A mineral bin hangs on the right flank of the robot's hopper. This is its front end, through which its auger is driven. Sixty a year; the mineral is corrosive.

x is from the robot's centre plane, z from the hopper's foot.

- Hopper wall, outer face: x = 390 above z = 425, sloping in to 321 at z = 200.
- Bin shell, outside: x = 540 from z = 425 up, sloping in to 468 at z = 200, then rolled round the auger. Above z = 830 the bin's mouth must widen, 65 forward and 70 inward over the hopper by z = 900. The mouth's inner side is a sloping lip, welded to this part.
- Auger axis: x = 375, z = 65. A bearing housing with a 65.6 mm spigot enters here, in a 94 × 100 pad welded to this part. The motor gives 14 N m, 25 at peak.
- A removable box covers the motor. Its outer side has its inner face at x = 482, from z = 8 to 238, and its back is open towards this part.

Full, the bin puts about 300 N on this end.

This end does four jobs, and one folded sheet covers them all. I use 2 mm stainless 304, laser-cut.

The main face follows the hopper wall on one side and the bin's shell on the other. It carries on down to z = 12, past the bin's own bottom, so that it also closes the back of the motor box, but for a small corner, up to 14 mm wide, beside the bin's waist. A 66 mm hole lets the housing's spigot through with 0.2 mm all round. The welded pad stiffens the sheet there against the motor's torque.

Above z = 830 the top leaf leans forward 65 mm in 70, which forms the front of the wide mouth.

A 25 mm flange lies on the hopper's upright wall and takes three rivets, at z = 470, 620 and 770. At 300 N that is 100 N each.

A 32 mm tab at x = 482 turns forward inside the motor box. Two M5 clinch nuts in it let the box be unscrewed from outside.

The model, in OpenSCAD:

```openscad
// Bin front.

$fn = 96;

SHEET = 2;
LAP = 25;
RIVET_INSET = 14;
RIVET_HOLE = 4.9;
CLINCH_HOLE = 6.4;
HALF = 390;
FOOT_HALF = 260;
KNEE = 425;
TOP = 830;
MINERAL_OUTLET = 70;
BIN_FRONT = 455;
BIN_OUT = 540;
BIN_WAIST = 200;
BIN_WAIST_OUT = 468;
FLARE_H = 70;
FLARE_ALONG = 65;
FLARE_IN = 70;
BIN_AUGER_X = 375;
BIN_AUGER_Z = 65;
BOX_OUT = 484;
BOX_FOOT = 8;
BOX_LAP = 32;

eps = 0.1;
bite = 1;             // how far a bend runs on into the flat sheet
r_out = 2 * SHEET;    // outer radius of a bend, SHEET inside

y = BIN_FRONT + SHEET;
out = BOX_OUT - SHEET;
foot = BOX_FOOT + 4;

flare_angle = atan2(FLARE_ALONG, FLARE_H);
flare_length = norm([FLARE_ALONG, FLARE_H]);
flare_setback = r_out * tan(flare_angle / 2);
lap_x = HALF + 2 * SHEET;    // where the flat sheet ends at the side lap
relief = 30;                 // slot below the side lap

// Half the width between the side walls.
function inside(z) = FOOT_HALF - SHEET + (HALF - FOOT_HALF) * min(max(z / KNEE, 0), 1);
function wall(z) = [inside(z) + SHEET + 0.5, z];

flat = [
    [HALF + SHEET, TOP],
    [HALF + SHEET, KNEE + 5],
    wall(KNEE - 10),
    wall(BIN_WAIST),
    [wall(BIN_WAIST)[0], foot],
    [out, foot],
    [out, BIN_WAIST - 15],
    [BIN_WAIST_OUT, BIN_WAIST],
    [BIN_OUT, KNEE],
    [BIN_OUT, TOP]
];

// Section of a bend about the origin, with a straight run after it.
module bend(angle, run) {
    steps = ceil($fn * angle / 360);
    arc = [for (i = [0:steps]) let (a = angle * i / steps) [cos(a), sin(a)]];
    last = [cos(angle), sin(angle)];
    along = [-sin(angle), cos(angle)];
    polygon(concat(
        [[r_out, -bite]],
        [for (p = arc) r_out * p],
        [r_out * last + run * along, SHEET * last + run * along],
        [for (i = [steps:-1:0]) SHEET * arc[i]],
        [[SHEET, -bite]]
    ));
}

module front_panel() {
    translate([0, y, 0])
        rotate([90, 0, 0])
            linear_extrude(SHEET)
                difference() {
                    polygon(flat);
                    // flare bend
                    translate([HALF, TOP - flare_setback])
                        square([BIN_OUT - HALF + 1, flare_setback + 1]);
                    // side lap bend and its relief slot
                    translate([lap_x - SHEET - 1, KNEE + 5 - relief - eps])
                        square([SHEET + 1, TOP - KNEE - 5 + relief + 2 * eps]);
                    // box lap bend
                    translate([out - r_out, foot - eps])
                        square([r_out + 1, BIN_WAIST - 15 - foot + r_out * 15 / 14 + 2 * eps]);
                }
}

module flare() {
    translate([lap_x, y - r_out, TOP - flare_setback])
        rotate([90, 0, 90])
            linear_extrude(BIN_OUT - lap_x)
                bend(flare_angle, bite);

    translate([0, y, TOP])
        rotate([90 + flare_angle, 0, 0])
            linear_extrude(SHEET)
                difference() {
                    polygon([
                        [HALF + 2 * SHEET, 0],
                        [BIN_OUT, 0],
                        [BIN_OUT, flare_length],
                        [HALF - FLARE_IN - 2 * SHEET, flare_length],
                        [HALF - FLARE_IN / 10 - 2 * SHEET, flare_length / 10]
                    ]);
                    translate([HALF - FLARE_IN, -1])
                        square([BIN_OUT - HALF + FLARE_IN + 1, flare_setback + 1]);
                }
}

module side_lap() {
    translate([lap_x, y + SHEET, KNEE + 15])
        linear_extrude(TOP - 10 - KNEE - 15)
            mirror([1, 1, 0])
                bend(90, LAP - SHEET);
}

module box_lap() {
    translate([out - r_out, y - r_out, foot + 8])
        linear_extrude(BIN_WAIST - 20 - foot - 8)
            mirror([1, -1, 0])
                bend(90, BOX_LAP - r_out);
}

difference() {
    union() {
        front_panel();
        flare();
        side_lap();
        box_lap();
    }

    // rivets
    for (z = [470, 620, 770])
        translate([HALF - SHEET, BIN_FRONT + RIVET_INSET, z])
            rotate([0, 90, 0])
                cylinder(d = RIVET_HOLE, h = 20, center = true);

    // auger outlet
    translate([BIN_AUGER_X, BIN_FRONT, BIN_AUGER_Z])
        rotate([90, 0, 0])
            cylinder(d = MINERAL_OUTLET - 2 * SHEET, h = 20, center = true);

    // box screws
    for (z = [50, 150])
        translate([BOX_OUT, BIN_FRONT - 17, z])
            rotate([0, 90, 0])
                cylinder(d = CLINCH_HOLE, h = 20, center = true);
}
```
